Fixed half of the sprung hinge that carries a satellite's solar paddle.

Origin: middle of the hinge pin; x outward, y along the pin, z up.

- Seat: flat, 48 mm behind the origin, its normal turned 25° from x toward +y. Along it, at −29 and 20 mm from where the x axis meets it (positive toward +y), are 6.6 mm holes at z = −12 and 30, and 4 mm dowel holes at z = 0.
- Paddle fork on a 12 mm pin: its legs fill y = 32 to 45 on both sides, its springs 3.3 to 31.5.
- 8 mm stop pins at radius 33, at 88° and 218° from x toward z; 10 mm latch pivot at x = −23, z = 32. All reach from y = 53 to −2.
- Spring anchor: 6 mm pin across y = 0, radius 27, 150°.
- Latch switch: two M2 screws at x = −48.3 and −38.8, z = 26.5, inside y = 45.2.
- Load: 230 N·m, held by the latch at the +y leg.
- Vacuum; minimum mass; eight a year.

The latch stands 23 mm from the pin, so 230 N·m becomes 10 kN on its pivot. That calls for a strong light alloy: 7075-T6, milled from one block.

Fork and springs leave three places for lugs. A 5 mm middle plate fits between the springs; a side plate and a small lug stand outside the legs, from 45.2 to 53 mm. Stop pins and latch pivot span the side and middle plates, so none hangs from one end. Even if the side plate took all 10 kN, the pivot's hole would see 10,000 / (10 × 7.8) = 128 MPa.

Only the bosses need that 7.8 mm. Elsewhere the side plate is milled to a 2.8 mm web between 2.5 mm ribs, with a 28 mm window.

The base is 9 mm thick, which gives the M6 bolts 1.5 diameters of thread. From y = −35 to the side plate it rises to z = 38, to reach the upper bolts. The pin's hole is reamed through all three lugs from one side, so it stays in line.

CAD program (FreeCAD, mm):

```python
"""Clevis."""

import FreeCAD as App
import Part
from FreeCAD import Vector
from math import acos, atan2, cos, degrees, radians, sin, tan

HINGE_YAW, HINGE_STANDOFF, BASE_T, BASE_HALF, CLEVIS_FILLET = 25, 48, 9, 20, 6.6
MID_LUG, LUG_IN, LUG_OUT, LUG_R, LUG_FLARE = 2.5, 45.2, 53, 12, 26
SIDE_PLATE, SIDE_PLATE_ROUND = [(-80, -20), (-25, -30), (13, -10), (13, 35), (-35, 68), (-80, 26)], (10, 12, 10, 5)
WEB_T, RIB_W, RIB_FILLET, RIB_PITCH, BASE_RIB_X, BOSS_WALL = 2.8, 2.5, 1.7, 11, -61, 3.5
LUG_WINDOW_AT, LUG_WINDOW_D = (-35, 6), 28
MIDDLE_PLATE, MIDDLE_PLATE_ROUND = [(-60, -20), (-25, -30), (13, -10), (13, 42), (-60, 42)], (10, 12, 10)
BASE_TOP, BASE_STEP_Y = 38, -35
CLEVIS_BOLT, CLEVIS_BOLT_U, CLEVIS_BOLT_Z, CLEVIS_DOWEL_U = 6, (-29, 20), (-12, 30), (-29, 20)
PIN_D = 12
PIN_HEAD_D = 17
CAM_R = 18
LOBE_R = 28
STOP_D = 8
OPEN_STOP = (33, 88)
FOLD_STOP = (33, 218)
ANCHOR_D = 6
SPRING_ANCHOR = (27, 150)
PAWL_AT = (-(CAM_R + LOBE_R) / 2, 32)
PAWL_TAIL = (30, 2.5)
PAWL_PIVOT_D = 10
SWITCH_X = -43.5
SWITCH_PRESSED = 0.85
CLEAR = {2: 2.4, 3: 3.4, 4: 4.5, 5: 5.5, 6: 6.6, 8: 9, 10: 11}
PAN_HEAD = {2: (4, 1.6), 3: (5.6, 2.4), 4: (8, 3.1), 5: (9.5, 3.7)}
LEAD_IN = 0.4
SWITCH_PITCH = 9.5  # between the mounting holes
SWITCH_FREE = 8.9  # actuator's top at rest, above the holes
X, Y, Z = Vector(1, 0, 0), Vector(0, 1, 0), Vector(0, 0, 1)


def bore(at, along, d, depth, chamfer=0, lead=1.5):
    """What a drill takes away, from a little before the hole's mouth."""
    hole = Part.makeCylinder(d / 2, lead + depth, at - along * lead, along)
    if chamfer:
        hole = hole.fuse(Part.makeCone(d / 2 + 2 * chamfer, d / 2 - chamfer, 3 * chamfer, at - along * chamfer, along))
    return hole


def tight(d):
    """The reamer for a pressed m6 pin."""
    return round(d - max(0.01, round(0.003 * d, 2)), 2)


def polar(r, azimuth, z=0.0):
    return Vector(r * cos(radians(azimuth)), r * sin(radians(azimuth)), z)


def side(r, angle, y=0.0):
    """A point of a hinge, by radius and angle about its pin."""
    return Vector(r * cos(radians(angle)), y, r * sin(radians(angle)))


def shifted(a, b, by):
    """A line moved to its left."""
    run = (b - a).normalize()
    left = Vector(-run.y, run.x, 0)
    return a + left * by, b + left * by


def rounded(corners, radii):
    """A face from its corners; radii: {number of a corner: radius}."""
    corners = [Vector(x, y, 0) for x, y in corners]
    bends = []
    for k, corner in enumerate(corners):
        radius = radii.get(k, 0)
        back = (corners[k - 1] - corner).normalize()
        ahead = (corners[(k + 1) % len(corners)] - corner).normalize()
        half = back.getAngle(ahead) / 2
        run = radius / tan(half)
        middle = corner + (back + ahead).normalize() * (radius / sin(half) - radius)
        bends.append((corner + back * run, middle, corner + ahead * run))
    edges = []
    for k, (start, middle, end) in enumerate(bends):
        edges.append(Part.LineSegment(bends[k - 1][2], start).toShape())
        if k in radii:
            edges.append(Part.Arc(start, middle, end).toShape())
    return Part.Face(Part.Wire(edges))


def upright(face, y, depth):
    """A face drawn in the side view, stood at y and extruded along -Y."""
    return face.rotated(Vector(0, 0, 0), X, 90).translated(Y * y).extrude(Y * -depth)


BASE_NORMAL = polar(1, HINGE_YAW)  # in the hinge's frame, out of the seat
BASE_ALONG = polar(1, HINGE_YAW + 90)
BASE_CENTRE = Vector(-HINGE_STANDOFF / BASE_NORMAL.x, 0, 0)
CLEVIS_BOLTS = [bore(BASE_CENTRE + BASE_ALONG * u + Z * z, BASE_NORMAL, CLEVIS_BOLT, BASE_T) for u in CLEVIS_BOLT_U for z in CLEVIS_BOLT_Z]
CLEVIS_DOWELS = [bore(BASE_CENTRE + BASE_ALONG * u, BASE_NORMAL, tight(4), BASE_T, LEAD_IN) for u in CLEVIS_DOWEL_U]
PAWL_PIVOT = Vector(PAWL_AT[0], LUG_OUT, PAWL_AT[1])
SWITCH_Z = PAWL_AT[1] + PAWL_TAIL[1] - SWITCH_FREE + SWITCH_PRESSED
LUG_T = LUG_OUT - LUG_IN
LINE_PINS = [(side(*OPEN_STOP, LUG_OUT), STOP_D), (side(*FOLD_STOP, LUG_OUT), STOP_D), (PAWL_PIVOT, PAWL_PIVOT_D)]
LINE_BORES = [bore(at, Y * -1, tight(d), LUG_OUT + MID_LUG + 1, LEAD_IN) for at, d in LINE_PINS]
PIN_BORES = [bore(Vector(0, LUG_OUT, 0), Y * -1, PIN_D, LUG_OUT + MID_LUG + 1, LEAD_IN),
             bore(Vector(0, -LUG_IN, 0), Y * -1, PIN_D, LUG_T)]  # in line, from one side
SWITCH_SCREWS = [bore(Vector(SWITCH_X + u, LUG_OUT, SWITCH_Z), Y * -1, CLEAR[2], LUG_T)
                 for u in (-SWITCH_PITCH / 2, SWITCH_PITCH / 2)]  # from outside, so that a switch is changed with the hinge in place
SMALL_LUG_BORES = [bore(side(*SPRING_ANCHOR, -LUG_OUT), Y, ANCHOR_D + 0.2, 3 * LUG_T)]  # lets the anchor and its reamer through
LUG_WINDOW = bore(Vector(LUG_WINDOW_AT[0], LUG_OUT, LUG_WINDOW_AT[1]), Y * -1, LUG_WINDOW_D, LUG_T + 0.5)
ANCHOR_BORES = [bore(side(*SPRING_ANCHOR, -MID_LUG), Y, tight(ANCHOR_D), 2 * MID_LUG)]


def base_x(y, above=0.0):
    """Where the clevis's slanted base lies at y."""
    return (above - HINGE_STANDOFF - y * BASE_NORMAL.y) / BASE_NORMAL.x


def clevis_plan():
    """A comb of three lugs on the slanted base."""
    corners = [(base_x(-LUG_OUT), -LUG_OUT), (2 * LUG_R, -LUG_OUT)]
    for a, b in ((-LUG_IN, -MID_LUG), (MID_LUG, LUG_IN)):
        corners += [(2 * LUG_R, a), (base_x(a, BASE_T), a), (base_x(b, BASE_T), b), (2 * LUG_R, b)]
    corners += [(2 * LUG_R, LUG_OUT), (base_x(LUG_OUT), LUG_OUT)]
    return rounded(corners, dict.fromkeys((3, 4, 7, 8), CLEVIS_FILLET))


def small_lug_sketch():
    nose = Vector(-LUG_FLARE, BASE_HALF, 0)
    apex = LUG_R / cos(atan2(nose.y, nose.x) - acos(LUG_R / nose.Length))
    return rounded([(SIDE_PLATE[0][0], -BASE_HALF), (nose.x, -BASE_HALF), (apex, 0), (nose.x, nose.y), (SIDE_PLATE[0][0], BASE_HALF)], {2: LUG_R})


def side_plate_sketch():
    return rounded(SIDE_PLATE, dict(enumerate(SIDE_PLATE_ROUND, 1)))


def middle_plate_sketch():
    return rounded(MIDDLE_PLATE, dict(enumerate(MIDDLE_PLATE_ROUND, 1)))


def side_plate_pockets():
    """What is milled away between its ribs and bosses."""
    r = RIB_FILLET
    bosses = [((0, 0), PIN_HEAD_D / 2 + 1), (LUG_WINDOW_AT, LUG_WINDOW_D / 2 + RIB_W), *[((at.x, at.z), d / 2 + BOSS_WALL) for at, d in LINE_PINS]]
    # drawn smaller by the radius of their corners, then grown
    inside = side_plate_sketch().makeOffset2D(-RIB_W - r).extrude(Z)
    lands = [Part.makeCylinder(radius + r, 3, Vector(x, y, -1)) for (x, y), radius in bosses]

    half = PAN_HEAD[2][0] / 2 + 1 + r
    left, right = SWITCH_X - SWITCH_PITCH / 2, SWITCH_X + SWITCH_PITCH / 2
    low, high = SWITCH_Z - half, SWITCH_Z + half
    slot = Part.Wire([
        Part.LineSegment(Vector(left, low, -1), Vector(right, low, -1)).toShape(),
        Part.Arc(Vector(right, low, -1), Vector(right + half, SWITCH_Z, -1), Vector(right, high, -1)).toShape(),
        Part.LineSegment(Vector(right, high, -1), Vector(left, high, -1)).toShape(),
        Part.Arc(Vector(left, high, -1), Vector(left - half, SWITCH_Z, -1), Vector(left, low, -1)).toShape(),
    ])
    lands.append(Part.Face(slot).extrude(Z * 3))

    ribs = [shifted(Vector(*SIDE_PLATE[3], 0), Vector(*SIDE_PLATE[4], 0), RIB_PITCH)]
    ribs += [(Vector(x, 0, 0), Vector(x, 1, 0)) for x in (BASE_RIB_X, base_x(LUG_IN + WEB_T) + RIB_W / 2)]
    for a, b in ribs:
        rib = Part.makeBox(4 * LUG_OUT, RIB_W + 2 * r, 3, Vector(-2 * LUG_OUT, -RIB_W / 2 - r, -1))
        rib.rotate(Vector(0, 0, 0), Z, degrees(atan2(b.y - a.y, b.x - a.x)))
        rib.translate((a + b) * 0.5)
        lands.append(rib)

    pockets = []
    for solid in inside.cut(lands).removeSplitter().Solids:
        if solid.Volume > 4 * r * r:  # one high, so this is its area
            face = next(f for f in solid.Faces if f.BoundBox.ZMax < 0.5)
            pocket = Part.Face(face.OuterWire).makeOffset2D(r)
            for wire in face.Wires:
                if not wire.isSame(face.OuterWire):
                    pocket = pocket.cut(Part.Face(wire).makeOffset2D(-r))
            pockets += pocket.Faces
    return pockets


pockets = [upright(face, LUG_OUT, LUG_T - WEB_T) for face in side_plate_pockets()]

# what of the comb rises above the small lug
tall_base = clevis_plan().extrude(Z * BASE_TOP)
tall_base = tall_base.common(upright(side_plate_sketch(), LUG_OUT, LUG_OUT - BASE_STEP_Y))

clevis = clevis_plan().translated(Z * -BASE_HALF).extrude(Z * (2 * BASE_HALF))
clevis = clevis.common(upright(small_lug_sketch(), LUG_IN, 2 * LUG_OUT))
clevis = clevis.fuse(tall_base)
clevis = clevis.fuse(upright(side_plate_sketch(), LUG_OUT, LUG_T))
clevis = clevis.fuse(upright(middle_plate_sketch(), MID_LUG, 2 * MID_LUG)).removeSplitter()

# nothing stands behind the slanted base
size = 4 * LUG_OUT
behind = Part.makeBox(size, 2 * size, 2 * size, Vector(-size, -size, -size))
behind.rotate(Vector(0, 0, 0), Z, HINGE_YAW)
behind.translate(BASE_CENTRE)
clevis = clevis.cut(behind).removeSplitter()

clevis = clevis.cut(pockets)
clevis = clevis.cut([LUG_WINDOW, *PIN_BORES, *LINE_BORES, *SWITCH_SCREWS, *SMALL_LUG_BORES, *ANCHOR_BORES, *CLEVIS_BOLTS, *CLEVIS_DOWELS])

result = clevis.removeSplitter()
Part.show(result)
```
